- A prosthetic socket has a printed nylon floor 14 mm thick. Four M6 screws pass up through it, from an adapter plate below into a threaded steel plate above.
- Nylon creeps under a tightened screw, and the joint then works loose. This part goes round each screw and must keep the joint tight.
- Datum: the floor's lower face. The hole in the floor is 10.3 mm across and runs from 0 to 14. It is sealed with adhesive, as the socket holds a vacuum.
- Both metal plates lie flat on the floor. The adapter's holes are 6.6 mm.
- Load: up to 6 kN of preload from each screw.
- Dry, indoors, next to a worn liner. Every gram is carried on the leg.
- Eight a year.

The preload has to go from plate to plate without passing through nylon, so the sleeve must never be shorter than the floor is thick. A plain 14 mm isn't safe: a printed floor can come out 0.3 thicker, and the plates would then clamp nylon. So the printed floor is first measured at its four holes, and all four sleeves are turned to the largest reading, +0.05/0. The model has the nominal 14 mm, with a note that the reading sets the length. Its bore is 6.6, the same clearance as in the adapter. The outside is 10, which leaves 0.15 all round for the adhesive that fixes and seals it.

Chamfers of 0.3 on the outer edges help it into the hole and leave an end face of 35 mm². At 6 kN that carries 170 MPa. Aluminium 7075-T6 yields near 500, so it holds with room to spare at about a third of steel's mass. A softer aluminium such as 6061, at about 240, would leave little margin.

The shape is a plain tube, so it is turned from 12 mm bar, parted off a little long and faced to its length.

The model, in CadQuery:

```python
"""Floor sleeve."""

import cadquery as cq

CLEARANCE = {2.5: 2.9, 3: 3.4, 4: 4.5, 5: 5.5, 6: 6.6}
SLEEVE_EDGE = 0.3
SOCKET_FLOOR = 14  # nominal: turn all four sleeves to the printed floor's largest reading at its holes, +0.05/0
FLOOR_SLEEVE_D = 10  # metal sleeves carry the socket screws' preload through the nylon floor


result = (
    cq.Workplane("XY")
    .circle(FLOOR_SLEEVE_D / 2)
    .extrude(SOCKET_FLOOR)
    .faces("<Z or >Z")
    .edges()
    .chamfer(SLEEVE_EDGE)
    .faces(">Z")
    .workplane()
    .hole(CLEARANCE[6])
)
```
